A drone's camera frame rests on rubber balls at its four corners. We need the arm that reaches from the frame's cross bar out over three balls. Positions are from midway between its two screws: x outboard along the bar, y away from the hub.

- Bar below it: 8 mm wide, ending at x = 13; M2.5 screws at x = ±9.5.
- Balls under it at (37, -20), (57, -20) and (48, 8), each buttoned into an 8 mm hole with a groove for 3 mm.
- Another plate at the same level ends at x = -17; a fixed bracket stands at y = -34. The frame moves by a millimetre or two.
- When the drone is folded for transport, one of its arms, a 27 mm tube, hangs down past the plate with its middle at (25.8, 16.8).
- Load: 32 N upward from the balls in a hard landing.
- Mirrored corners should use the same part.
- 12,000 a year, outdoors.

A flat arm with five holes is routed from sheet. Phenolic laminate, 3 mm thick, fits the balls' grooves. Both faces are alike, so the plate can be turned over for the mirrored corners.

The critical place is the outboard screw, since the load lifts the plate off the bar. The balls push up with 32 N about 38 mm further out, which gives 1.2 N m. Beside the hole 15.5 mm of width remain, so 1,200 / 23 mm³ = 52 MPa. Close to the bar's end the inside corners have radii of 4 and 10 mm to keep cracks from starting.

Outboard the plate widens round the three 8 mm holes. Inboard it ends at x = -14, which leaves 3 mm to the next plate. Its edge toward the hub stays 5 mm from the fixed bracket, more than the frame's movement.

The notch in the far edge makes room for the folded arm. Beside the third ball its edge runs from (39, 1) to (42, 16), which leaves 2.6 mm to the tube and 3.5 mm of laminate beside the hole. With the edge 1 mm further inboard the gap would be only about 1.6 mm, and a sway of 2 mm would make them touch. The notch's floor, at y = 1, stays 2.3 mm from the tube.

The model, in build123d:

```python
"""Upper damper plate, with its underside at z = 0.

x and y are measured from the middle of the hub; the brief's datum, midway between the screws, is at (63, 137).
"""

from build123d import *

FREE = {2.5: 2.7, 3: 3.2, 4: 4.2}
ROD_X = 63
CLAMP_SCREW = 9.5
BAR_Y = 137
DAMPERS, DAMPER_NECK, DAMPER_PLATE = ((100, 117), (120, 117), (111, 145)), 8, 3


def outline(*corners, on=Plane.XY):
    """A polygon from corners (u, v) or (u, v, radius)."""
    points = [c[:2] for c in corners]
    if sum(a[0] * b[1] - a[1] * b[0] for a, b in zip(points, points[1:] + points[:1])) < 0:
        points.reverse()
    with BuildSketch() as sketch:
        Polygon(*points, align=None)
        for u, v, radius in (c for c in corners if len(c) == 3):
            fillet(sketch.vertices().sort_by_distance((u, v, 0))[0], radius)
    return on * sketch.sketch


def discs(d, *centres, on=Plane.XY):
    with BuildSketch() as sketch:
        with Locations(*(centres or [(0, 0)])):
            Circle(d / 2)
    return on * sketch.sketch


corners = [(92, 108, 6), (129, 108, 6), (129, 124, 10), (119, 153, 6), (105, 153, 5), (102, 138, 6), (79, 138, 4), (76, 141, 2), (49, 141, 3), (49, 128, 3), (76, 122, 10)]
screws = [(ROD_X + s * CLAMP_SCREW, BAR_Y) for s in (1, -1)]

with BuildPart() as part:
    with BuildSketch():
        add(outline(*corners))
        add(discs(DAMPER_NECK, *DAMPERS), mode=Mode.SUBTRACT)
        add(discs(FREE[2.5], *screws), mode=Mode.SUBTRACT)
    extrude(amount=DAMPER_PLATE)

result = part.part
```
